Two of these stand on edge under the deck of a light toy car and carry its free-running axles. All sizes are from the middle of the rail's upper edge, which lies against the deck.

- The deck is 130 long and 2.5 thick. Its slots for this piece are 19.8 x 2.45, centred 44.5 to either side.
- Axles: 2 mm plated steel, 47 to either side and 16 below the edge. They must spin freely without grease.
- The floor is 31.5 below the edge.
- A cell holder with its cells hangs beside the rail to 16.5 below the edge and should not be the first thing to touch an obstacle.
- Worst load: 50 N down at the middle, carried by the two axles.
- Pressed in by a child, without glue.
- 100,000 a year.

A flat strip does the whole job, so the rail is laser cut from 2.5 mm plywood, with the axle holes as cut. They are 2.4 across for the 2 mm axles; at 25 N each, plain wood bears them at 25/(2 x 2.5) = 5 MPa, so no bushes are needed.

The strip is as long as the deck and 22 tall. That puts its lower edge 5.5 below the cells and 9.5 above the floor, and leaves 4.8 of wood under each hole. As a beam between the axles it is lightly loaded: 50 x 94/4 = 1,175 N mm over 2.5 x 22²/6 gives 5.8 MPa.

Two tabs, 20 long and 2.5 deep, press into the slots, 0.2 tight over their ends and 0.05 over their faces. Their corners are cut back by 0.4, so that they find the slots. The lower corners of the strip are rounded to 10.

The part in FreeCAD (millimetres):

```python
"""Rail. Its upper edge lies on y = 0."""

import FreeCAD as App
import Part
from FreeCAD import Vector

LENGTH = 130
PLY = 2.5
TAB_LEAD = 0.4  # lead-in on the corners of tabs, so that they enter their tight slots
DECK_TOP = 34
DECK_UNDER = DECK_TOP - PLY
RAIL_H = 22
RAIL_R = 10
RAIL_TAB, RAIL_TAB_PITCH = 20, 89
AXLE_HOLE = 2.4
WHEELBASE = 94
WHEEL_D = 31
WHEEL_R = WHEEL_D / 2


def both_flanks(points):
    """A closed outline from one flank and its mirror image about x."""
    return [(x, -y) for x, y in points] + points[::-1]


def tab(width, depth=PLY, lead=TAB_LEAD):
    """A tab that hangs from y = 0; its ends taper over the length lead."""
    points = both_flanks([(0, width / 2), (depth - lead, width / 2), (depth, width / 2 - TAB_LEAD)])
    outline = Part.makePolygon([Vector(x, y, 0) for x, y in points + points[:1]])
    return Part.Face(outline).rotated(Vector(0, 0, 0), Vector(0, 0, 1), -90)


rail = Part.makeBox(LENGTH, RAIL_H, PLY, Vector(-LENGTH / 2, -RAIL_H, 0))
lower_corners = [
    e for e in rail.Edges
    if abs(e.CenterOfMass.y + RAIL_H) < 1e-6 and abs(e.CenterOfMass.z - PLY / 2) < 1e-6
]
rail = rail.makeFillet(RAIL_R, lower_corners)

upright_tab = tab(RAIL_TAB).rotated(Vector(0, 0, 0), Vector(0, 0, 1), 180).extrude(Vector(0, 0, PLY))
tabs = [upright_tab.translated(Vector(x, 0, 0)) for x in (-RAIL_TAB_PITCH / 2, RAIL_TAB_PITCH / 2)]
rail = rail.multiFuse(tabs).removeSplitter()

for x in (-WHEELBASE / 2, WHEELBASE / 2):
    rail = rail.cut(Part.makeCylinder(AXLE_HOLE / 2, PLY + 2, Vector(x, WHEEL_R - DECK_UNDER, -1)))

result = rail
Part.show(result)
```
